We need a short pin that carries one taper roller bearing at the end of a swinging link. Eight go into each machine, 4,000 a year.

Measure from the spot face on the outer lug, 56 mm across. The lug's bore is 25 H7 and 23 mm long. Three M5 threads lie round it on a 40 mm circle. A fitting washer between 1 and 2 mm thick, nominally 1.5, lies on the spot face and sets the bearing's preload. The bearing's inner ring has a 20 mm bore. Its back, with a thin seal ring on it, stands at 26.7 mm, and its far end at 42 mm. A closed cover ends the room at 56 mm.

The worst radial load is 7.6 kN at the bearing's middle, 34.5 mm from the spot face. The joint swings 70° and is splashed with coolant.

The bearing stands beyond the lug, so the pin is a cantilever. At the shoulder the lever is 34.5 - 26.7 = 7.8 mm. The undercut leaves 19.4 mm of diameter there, and 7.6 kN gives about 83 N/mm². Quenched and tempered 42CrMo4 carries that with plenty to spare for shocks.

I turn it from bar with a 54 x 8 mm flange, drilled for the three M5 screws. The shank is ground to 24.98 mm for the lug. The journal is ground to 19.99 mm, so the inner ring slides on and the washer alone decides the preload. Both are ground in one holding, to run true to each other, and 0.3 mm undercuts give the wheel a way out at each shoulder.

The shoulder lies 28.2 mm under the flange: 26.7 plus the nominal washer. The pin ends 44.5 mm under the flange, just past the bearing and well short of the cover.

The model, in OpenSCAD:

```openscad
// Pivot pin. Its flange lies on z = 0, and the shank points down; with the nominal washer the lug's spot face is at z = -1.5.

$fn = 96;

eps = 0.01;

STOCK = 3;
OUTER_LUG = 26;
LUG_GAP = 3;
INNER_LUG_Z = OUTER_LUG + LUG_GAP;
CAP_D = 54;
CAP = 8;
CAP_PCD = 40;
CAP_HOLES = circle_of(CAP_PCD / 2, 3, 180);  // places of the three M5 screws
PIN_SHANK_D = 25;
PIVOT_BEARING = [20, 42, 15];  // bore, outside, width
PIVOT_BEARING_Z = INNER_LUG_Z + 1;  // under the lug's outer face, which stands STOCK above the spot face
SHIM = 1.5;
SEAL_RING = 0.3;
SUNK = SHIM - STOCK;  // where the flange bears, from the lug's outer face

CUP_FLOOR = PIVOT_BEARING_Z + PIVOT_BEARING[2];
// as ground; the cone slides on, so that the shim can set it
PIN_SHANK = PIN_SHANK_D - 0.02;
PIN_JOURNAL = PIVOT_BEARING[0] - 0.01;
PIN_SHOULDER = SEAL_RING - PIVOT_BEARING_Z - SUNK;
PIN_END = -CUP_FLOOR - 1 - SUNK;
UNDERCUT = [2, 0.3];  // wide and deep, where a ground seat meets its shoulder

function circle_of(radius, count, start = 0) =
    [for (k = [0 : count - 1]) radius * [cos(start + k * 360 / count), sin(start + k * 360 / count)]];

// The corners of an undercut, from the shoulder on to a seat of that diameter.
function undercut(d, shoulder, way) =
    let (wide = UNDERCUT[0], deep = UNDERCUT[1])
    [[d / 2 - deep, shoulder], [d / 2 - deep, shoulder + way * wide], [d / 2, shoulder + way * wide]];

module holes(places, d, low, high) {
    for (place = places)
        translate([place[0], place[1], low - eps])
            cylinder(d = d, h = high - low + 2 * eps);
}

// A body of revolution about z, from [radius, z] points.
module turned(profile) {
    rotate_extrude()
        polygon(profile);
}

module pin() {
    difference() {
        turned([
            [0, CAP],
            [CAP_D / 2 - 1, CAP],
            [CAP_D / 2, CAP - 1],
            [CAP_D / 2, 0],
            each undercut(PIN_SHANK, 0, -1),
            [PIN_SHANK / 2, PIN_SHOULDER + 0.5],
            [PIN_SHANK / 2 - 0.5, PIN_SHOULDER],
            each undercut(PIN_JOURNAL, PIN_SHOULDER, -1),
            [PIN_JOURNAL / 2, PIN_END + 1],
            [PIN_JOURNAL / 2 - 1, PIN_END],
            [0, PIN_END]
        ]);
        holes(CAP_HOLES, 5.5, 0, CAP);
    }
}

pin();
```
